This is the fixed upright of a robot wheel's parallel-link suspension. Measure from the lower pivot's axis, x outboard, z up.

- Two 6 mm pins run along y at z 0 and 74. The flanges of the links' bushes leave 40.2 mm between them.
- Caps on both edges hold the pins. Their M4 screws, inside 6 mm hollow dowels, are at z 14, 26, 48 and 60.
- A bracket 40 mm wide and 34 high meets the post at x 4.5, with its top at z 109.6. It has M6 threads at y ±13.5, 6 mm down, and at y 0, 24 down. Its 6 mm dowels are at y ±13.5, 27 down.
- A 6 mm steering stop pin stands up from the top at x −1 and takes 610 N.
- The damper's collar stands at x 7.5 and swings closer as the wheel drops.
- Outdoors; 400 a year.

The links fix the width at 40 mm, and the damper's collar limits the thickness. At 12 mm the post's face is at x 6, and the lower 6 mm pin bore still has 3 mm of metal on each side. The upper one has 3 mm inboard, but only 1.7 mm outboard, at the corner of the bracket's rebate, which ends 1.2 mm above the pin's axis.

It is milled from 6061-T6 and anodised, 116.6 mm tall. All pivot, dowel and thread positions come from the same block, which keeps the links parallel.

- A rebate 1.5 mm deep and 34.4 high seats the bracket. The screws pass through 6.6 mm holes; the dowel holes are 0.02 mm under size, so the dowels grip and carry the twist.
- Each edge has four M4 threads with 4 mm deep seats for the caps' hollow dowels.
- The stop pin is pressed 10 mm into the top. The rebate leaves 10.5 mm of thickness there, so the pin has 2 mm of metal inboard and 2.5 outboard.

The model, in CadQuery:

```python
"""Inner post."""

import math
import cadquery as cq

CLEAR = {3: 3.4, 4: 4.5, 5: 5.5, 6: 6.6}
PITCH = {3: 0.5, 4: 0.7, 5: 0.8, 6: 1, 10: 1.5}
LEAD = 0.4                                    # lead-in of bores and shaft ends
DOWEL_GRIP = 0.02                             # dowels stand in holes reamed so much under size
STOP_R = 49
STOP_PIN = 6
STOP_SEAT = 10
MEMBER_T, MEMBER_W, REBATE, BOLT_Y = 12, 40, 1.5, 13.5
LINK, LINK_SPAN, LINK_GAP = 52, 49, 74
LINK_DROP = math.sqrt(LINK ** 2 - LINK_SPAN ** 2)
PIN_D = 6
CAP_SCREWS = (14, 26)
SLEEVE_D = 6
SLEEVE_SEAT = 4
CAP_TAP = 13.5
OUTER_X, OUTER_Z, MEMBER_END = 1, 147, 7
INNER_X, INNER_Z = OUTER_X - LINK_SPAN, OUTER_Z + LINK_DROP
BRACKET_TOP = 274
BRACKET_H = 34
REBATE_H = BRACKET_H + 0.4
BRACKET_BOLTS = [(-BOLT_Y, 6), (BOLT_Y, 6), (0, 24)]       # across, down from the top
BRACKET_DOWELS = [(-BOLT_Y, 27), (BOLT_Y, 27)]
DOWEL_D = 6
SIDES = (-1, 1)


def bore(body, plane, points, d, depth, lead=0):
    """Flat-bottomed holes that go in against the normal of a plane, with a lead-in at the mouth."""
    places = body.copyWorkplane(cq.Workplane(plane)).pushPoints(points)
    if lead:
        return places.cskHole(d, d + 2 * lead, 90, depth)
    return places.hole(d, depth)


def tapped(body, plane, points, d, depth):
    """Blind threads: the tap's depth at the major diameter, and the core hole three pitches on."""
    body = bore(body, plane, points, d, depth)
    return bore(body, plane, points, d - PITCH[d], depth + 3 * PITCH[d])


MEMBER_TAPS = [z for k in CAP_SCREWS for z in (k, LINK_GAP - k)]


def pivot_holes(body):
    """Two pin bores through a member, and the caps' threads and dowel seats in both its edges; the lower pivot is the origin."""
    for s in SIDES:
        edge = cq.Plane(origin=(0, s * MEMBER_W / 2, 0), xDir=(0, 0, 1), normal=(0, s, 0))
        body = bore(body, edge, [(z, 0) for z in (0, LINK_GAP)], PIN_D, MEMBER_W / 2, LEAD)
        screws = [(z, 0) for z in MEMBER_TAPS]
        body = tapped(body, edge, screws, 4, CAP_TAP)
        body = bore(body, edge, screws, SLEEVE_D, SLEEVE_SEAT, LEAD)
    return body


top = BRACKET_TOP - INNER_Z
front = cq.Plane(origin=(MEMBER_T / 2, 0, top), xDir=(0, 1, 0), normal=(1, 0, 0))
back = cq.Plane(origin=(-MEMBER_T / 2, 0, top), xDir=(0, -1, 0), normal=(-1, 0, 0))
upper_end = cq.Plane(origin=(0, 0, top), xDir=(1, 0, 0), normal=(0, 0, 1))

post = (
    cq.Workplane("XY", origin=(0, 0, -MEMBER_END))
    .box(MEMBER_T, MEMBER_W, top + MEMBER_END, centered=(True, True, False))
)
rebate = (                                    # rebate for the bracket
    cq.Workplane("XY", origin=(MEMBER_T / 2, 0, top - REBATE_H))
    .box(2 * REBATE, MEMBER_W, REBATE_H, centered=(True, True, False))
)
post = post.cut(rebate)
post = pivot_holes(post)
post = bore(post, front, [(y, -down) for y, down in BRACKET_BOLTS], CLEAR[6], MEMBER_T)
post = bore(post, back, [(-y, -down) for y, down in BRACKET_DOWELS], DOWEL_D - DOWEL_GRIP, MEMBER_T, LEAD)
post = bore(post, upper_end, [(-STOP_R - INNER_X, 0)], STOP_PIN - DOWEL_GRIP, STOP_SEAT, LEAD)

result = post
```
